In a 100:1 strain wave gear, this rigid ring meshes with a thin sleeve of 200 teeth, module 0.175, and passes up to 54 N m to the robot link in front of it. From the bearing face on which it sits, the sleeve's full teeth reach from 1.3 to 6.3 mm forward; they measure 35.17 mm over the tips while round, when the sleeve must slide in, and a cam then lifts them 0.175 mm at two opposite places. The bearing ring offers a 38 mm bore and twelve M3 threads on a 44 mm circle, four for M3x8 cap screws that need 5 mm of thread and must stay below the front face, eight for the link's bolts at 2 N m; the link centres on 50 mm, and 3,000 rings are needed a year.

The ratio needs a difference of two teeth, so there are 202, on a 35.35 mm pitch circle. Tips at 35.19 mm let the round sleeve slide in with 0.01 mm a side.

The material is ductile iron, turned from cored bar. The 50 mm pilot, the 37.98 mm spigot and the bore are cut in one chucking, so they share an axis. The teeth run right through, from the spigot's end to the front face, which lets a broach pass. A height of 6.5 mm covers the sleeve's teeth.

Four pockets, 3.5 mm deep, sink the 3 mm screw heads and leave 3 mm of iron under them, so an M3x8 gets its 5 mm of thread. At 6.2 mm wide, a closed pocket would reach 25.1 mm radius, past the 25 mm outside, so the pockets are open outward. Inward, 1.07 mm remains to the tooth roots, and 0.87 mm at the pocket's chamfer.

Eight bolts at 3,300 N hold 8 × 3,300 × 0.15 × 0.022 = 87 N m by friction.

The part in FreeCAD (millimetres):

```python
"""Circular spline. Origin in the face that lies on the inner ring."""

import math

import FreeCAD as App
import Part
from FreeCAD import Vector

EDGE, FINE_EDGE = 0.4, 0.2
BOLT_HOLE_D = 3.5
MODULE, FLEX_TEETH, SPLINE_TEETH = 0.175, 200, 202
FLANK_R, FLANK_ANGLE, DEDENDUM = 0.135, 7, 0.16  # S-shaped flanks: a round head, a short straight at this angle, a fully round root
SPLINE_TIP_D = 35.19
BROACH_RELIEF = 0.04  # a broach's own roots stand this far clear of the turned tips, on diameter
INNER_BORE = 38
SPLINE_D, SPLINE_H = 50, 6.5
SPIGOT_H, SPIGOT_PLAY = 2, 0.02
INNER_PCD, INNER_HOLES, FRONT_SCREWS = 44, 12, 4
POCKET_W, POCKET_DEPTH = 6.2, 3.5
OUTER_TURN = -45
INNER_TURN = 31.5
INPUT_TURN = 155
LONG_AXIS = INPUT_TURN + 90
SPLINE_START = LONG_AXIS - INNER_TURN - (LONG_AXIS - OUTER_TURN) * FLEX_TEETH / SPLINE_TEETH
SPLINE_TOOTHING = SPLINE_TEETH, SPLINE_TIP_D - BROACH_RELIEF, SPLINE_START
Z_AXIS = Vector(0, 0, 1)


def polar(radius, angle):
    return Vector(radius * math.cos(math.radians(angle)), radius * math.sin(math.radians(angle)), 0)


def ring_of(pcd, count, start=0):
    return [polar(pcd / 2, start + 360 * k / count) for k in range(count)]


INNER_PLACES = ring_of(INNER_PCD, INNER_HOLES)


def tooth_gaps(count, tip_d, start, steps=2, stock=0.0):
    """Points on the three arcs of each tooth gap (head, root, head), in order round the ring; the first gap lies at the angle start.
    The teeth point from the pitch circle toward tip_d. With stock, the gaps are that much shallower."""
    pitch_r, half_gap, lean = MODULE * count / 2, math.pi * MODULE / 4, math.radians(FLANK_ANGLE)
    addendum = tip_d / 2 - pitch_r
    tip_lean = math.asin(math.sin(lean) + abs(addendum) / FLANK_R)
    root_r = (half_gap - DEDENDUM * math.tan(lean)) * math.cos(lean) / (1 - math.sin(lean))
    head_leans = [tip_lean + (lean - tip_lean) * k / steps for k in range(steps + 1)]
    root_leans = [lean + (math.pi - 2 * lean) * k / steps for k in range(steps + 1)]
    head = [(FLANK_R * (math.sin(a) - math.sin(lean)), half_gap + FLANK_R * (math.cos(lean) - math.cos(a))) for a in head_leans]
    root = [(root_r * (1 - math.sin(a)) - DEDENDUM, root_r * math.cos(a)) for a in root_leans]
    arcs = head, root, [(height, -across) for height, across in reversed(head)]

    def place(k, height, across):
        radius = pitch_r + math.copysign(1, addendum) * (height + stock)
        return polar(radius, start + 360 * k / count - math.degrees(across / radius))

    return [[place(k, *point) for point in arc] for k in range(count) for arc in arcs]


def tooth_ring(*sizes):
    """The face inside those gaps; straights join the arcs, along the flanks and across the tips."""
    arcs, edges = tooth_gaps(*sizes), []
    for arc, following in zip(arcs, arcs[1:] + arcs[:1]):
        edges += [Part.Arc(*arc).toShape(), Part.LineSegment(arc[-1], following[0]).toShape()]
    return Part.Face(Part.Wire(edges))


def section(points):
    """Half section for a revolve about z, from (radius, height) corners."""
    corners = [Vector(radius, 0, height) for radius, height in points]
    return Part.Face(Part.makePolygon(corners + corners[:1]))


outside, tip, spigot = SPLINE_D / 2, SPLINE_TIP_D / 2, (INNER_BORE - SPIGOT_PLAY) / 2
part = section([(tip + EDGE, -SPIGOT_H), (spigot - EDGE, -SPIGOT_H), (spigot, EDGE - SPIGOT_H), (spigot, 0), (outside - FINE_EDGE, 0), (outside, FINE_EDGE),
                (outside, SPLINE_H - EDGE), (outside - EDGE, SPLINE_H), (tip + FINE_EDGE, SPLINE_H), (tip, SPLINE_H - FINE_EDGE),
                (tip, EDGE - SPIGOT_H)]).revolve(Vector(0, 0, 0), Z_AXIS, 360)

holes = []
for place in INNER_PLACES:
    holes.append(Part.makeCylinder(BOLT_HOLE_D / 2, SPLINE_H, place))
    holes.append(Part.makeCone(BOLT_HOLE_D / 2, BOLT_HOLE_D / 2 + FINE_EDGE, FINE_EDGE, place + Vector(0, 0, SPLINE_H - FINE_EDGE)))
part = part.cut(holes)

# the screws' pockets with their chamfer: a round inner end, open to the outside
corners = [Vector(INNER_PCD / 2, y, z) for y, z in (
    (0, SPLINE_H), (0, SPLINE_H - POCKET_DEPTH), (POCKET_W / 2, SPLINE_H - POCKET_DEPTH),
    (POCKET_W / 2, SPLINE_H - FINE_EDGE), (POCKET_W / 2 + FINE_EDGE, SPLINE_H))]
half = Part.Face(Part.makePolygon(corners + corners[:1]))
round_end = half.revolve(Vector(INNER_PCD / 2, 0, 0), Z_AXIS, 180)
side = half.extrude(Vector(POCKET_W, 0, 0))
pocket = round_end.multiFuse([side, side.mirror(Vector(0, 0, 0), Vector(0, 1, 0))]).removeSplitter()
part = part.cut([pocket.rotated(Vector(0, 0, 0), Z_AXIS, 360 * k / FRONT_SCREWS) for k in range(FRONT_SCREWS)])

toothing = tooth_ring(*SPLINE_TOOTHING).translated(Vector(0, 0, -SPIGOT_H))
part = part.cut(toothing.extrude(Vector(0, 0, SPIGOT_H + SPLINE_H)))

result = part.removeSplitter()
Part.show(result)
```
